After the coils are drawn into a servo motor's stator, something must shut each slot toward the rotor, keep the wires in and keep them insulated from the iron at up to 720 V. Measured from the motor's axis, the slot's mouth is 2.2 wide from radius 45 to 45.8, then opens to 3.9 at radius 46.6 and widens by 5° a side to its bottom at 62.5; a liner 0.25 thick covers the flanks from radius 46.8 outward and stands 2.5 out of each end of the 41 long stack. Nothing may reach inside radius 45, the surface path from wire to iron must be at least 2.5, the slot is later filled with resin, and with 36 slots a motor the need is 432,000 a year.

A flat strip across the mouth would meet the liner only at its edges and leave hardly any surface path to the iron. I fold the wedge as a U, with its legs inside the liner. They reach to radius 50.0 and lap the liner by 3.2, which gives the path asked for with some to spare.

Polyester film 0.25 thick insulates well and takes little room from the copper. It is cut with a steel-rule die and folded hot over a round form, so it needs no mould.

The crown is one full round. It rises into the slot's mouth to radius 45.45, where it uses space that no wire could fill and still stays 0.45 outside the bore. At the neck it is 2.1 wide in a mouth of 2.2.

The wedge is 46 long, as long as the liner, so the wires are covered where they leave the stack.

The model, in FreeCAD:

```python
"""Slot wedge. A U that shuts the slot: its legs lap the liner from inside, so the way from wire to iron is over 3 long."""

import math
import FreeCAD as App
import Part
from FreeCAD import Vector

SHEET = 0.5
STATOR_SHEETS = 82  # the stack is gauged under load to within 0.25, by a sheet more or less
STACK_L = STATOR_SHEETS * SHEET
SLOTS = 36
TOOTH_W = 4.2
LINER_T, LINER_OUT, LINER_TOP = 0.25, 2.5, 46.8
WEDGE_AT, WEDGE_LAP = 45.45, 3.2  # its crown, and how far its legs reach into the liner
LINER_L = STACK_L + 2 * LINER_OUT


def slot_half(x):
    """Half the width of a slot between parallel teeth, at x from the axis."""
    half_pitch = math.pi / SLOTS
    return x * math.tan(half_pitch) - TOOTH_W / 2 / math.cos(half_pitch)


# the crown is one arc from flank to flank
WEDGE_ROUND = (slot_half(WEDGE_AT) - LINER_T / math.cos(math.pi / SLOTS)) * math.tan(math.radians(45 + 90 / SLOTS))


def wedge_section():
    half_pitch = math.pi / SLOTS
    centre = WEDGE_AT + WEDGE_ROUND
    leg_end = LINER_TOP + WEDGE_LAP

    def u_line(liner, radius):
        """One side of the U, at that depth inside the slot: leg, crown, leg."""
        end_y = slot_half(leg_end) - liner / math.cos(half_pitch)
        x = centre - radius * math.sin(half_pitch)
        y = radius * math.cos(half_pitch)
        ends = [Vector(leg_end, -end_y, -LINER_OUT), Vector(leg_end, end_y, -LINER_OUT)]
        low, high = Vector(x, -y, -LINER_OUT), Vector(x, y, -LINER_OUT)
        crown = Vector(centre - radius, 0, -LINER_OUT)
        edges = [
            Part.LineSegment(ends[0], low).toShape(),
            Part.Arc(low, crown, high).toShape(),
            Part.LineSegment(high, ends[1]).toShape(),
        ]
        return edges, ends

    outer, outer_ends = u_line(LINER_T, WEDGE_ROUND)
    inner, inner_ends = u_line(2 * LINER_T, WEDGE_ROUND - LINER_T)
    tips = [Part.LineSegment(a, b).toShape() for a, b in zip(outer_ends, inner_ends)]
    return Part.Face(Part.Wire(outer + [tips[1]] + inner[::-1] + [tips[0]]))


wedge = wedge_section().extrude(Vector(0, 0, LINER_L))

result = wedge
Part.show(result)
```
